A magnetic core of brittle ribbon must lie free of stress while wire is wound round it. Design the open container for it; a separate lid closes it. Datum: ring axis and mid-height of the closed container, z towards the lid, mm.

- Core: mean radius 43.5, 4 wide, 11.5 high, with a 2 mm foam ring on top to be squeezed by about a third.
- Lid: z 6.4 to 8, 8 wide, with ribs 4.7 across reaching 0.8 in.
- Winding: 0.55 thick, inside a film case of 9.4 x 17.1 section.
- Two solder pins for the wire ends, 1 across, 6 long, with a collar, at radius 52, 3.4 apart, pointing towards the lid. They're soldered.
- The film case has a slot 8 wide, z 0 to 7.2, on its outer side.
- A fork in the housing, 8 wide, radius 52.6 to 55.5, z 2 to 6, must stop the coil turning.

Quantity: 20,000 a year.

Soldering next to the plastic and the pull of the winding call for PBT-GF30 V0: it keeps its shape when hot and is stiff. It is injection moulded with the pins as inserts, so their collars are locked in.

The channel is 5 mm wide at the rim and 4.7 mm at the floor, which leaves the 4 mm core at least 0.3 mm on each side. It is 12.9 mm deep, so the foam has 1.4 mm left of its 2 and holds the core gently. Walls and floor are 1.5 mm. Outside, it is 8 mm wide at the rim, which leaves the winding its room in the film case. The bottom edges are rounded to 0.8 mm for the enamel.

One lug does two jobs. It is 7 mm wide and 2.4 mm thick, flush with the rim, and reaches radius 54.5. It carries both pins and, on the front coil, stands 1.9 mm deep in the fork with 0.5 mm play on each side. The pins stand 3.6 mm out of it.

The part in build123d (millimetres):

```python
"""Trough."""

from math import radians, tan
from build123d import *

DRAFT = 0.6
CORE_R = 43.5
CORE_BUILD = 4
CORE_PLAY = 0.5
TROUGH_WALL = 1.5
TROUGH_H = 16
LID_T = 1.6
TROUGH_W = CORE_BUILD + 2 * (CORE_PLAY + TROUGH_WALL)
TROUGH_R = 0.8
TROUGH_RIM, CORE_Z = TROUGH_H / 2 - LID_T, TROUGH_WALL - TROUGH_H / 2
LUG_R = 54.5
LUG_W = 7
LUG_T = 2.4
PIN_R, PIN_PITCH, PIN_D, PIN_L = 52, 3.4, 1, 6
ON = (Align.CENTER, Align.CENTER, Align.MIN)
PIN_PLACES = [Pos(PIN_R, s * PIN_PITCH / 2, TROUGH_RIM - LUG_T) for s in (-1, 1)]


def block(x0, x1, y0, y1, z0, z1, mode=Mode.ADD):
    """A box between its faces, at each of the current locations."""
    with Locations(((x0 + x1) / 2, (y0 + y1) / 2, (z0 + z1) / 2)):
        return Box(abs(x1 - x0), abs(y1 - y0), abs(z1 - z0), mode=mode)


def lean(length):
    return length * tan(radians(DRAFT))


def make_winding_pin():
    with BuildPart() as pin:
        Cylinder(PIN_D / 2, PIN_L, align=ON)
        with Locations((0, 0, LUG_T / 2)):
            Cylinder(PIN_D / 2 + 0.3, 0.6)  # a collar keys it in the lug
    return pin.part


out, room, tilt = TROUGH_W / 2, TROUGH_W / 2 - TROUGH_WALL, lean(TROUGH_H)
half = [(out - tilt, -TROUGH_H / 2), (out, TROUGH_RIM), (room, TROUGH_RIM), (room - tilt, CORE_Z)]
with BuildPart() as trough:
    with BuildSketch(Plane.XZ) as section:
        Polygon(*[(CORE_R + r, z) for r, z in half], *[(CORE_R - r, z) for r, z in half[::-1]], align=None)
        fillet(section.vertices().group_by(Axis.Y)[0], TROUGH_R)
    revolve(axis=Axis.Z)
    block(CORE_R + room + 0.3, LUG_R, -LUG_W / 2, LUG_W / 2, TROUGH_RIM - LUG_T, TROUGH_RIM)
    with Locations(*PIN_PLACES):
        add(make_winding_pin(), mode=Mode.SUBTRACT)

result = trough.part
```
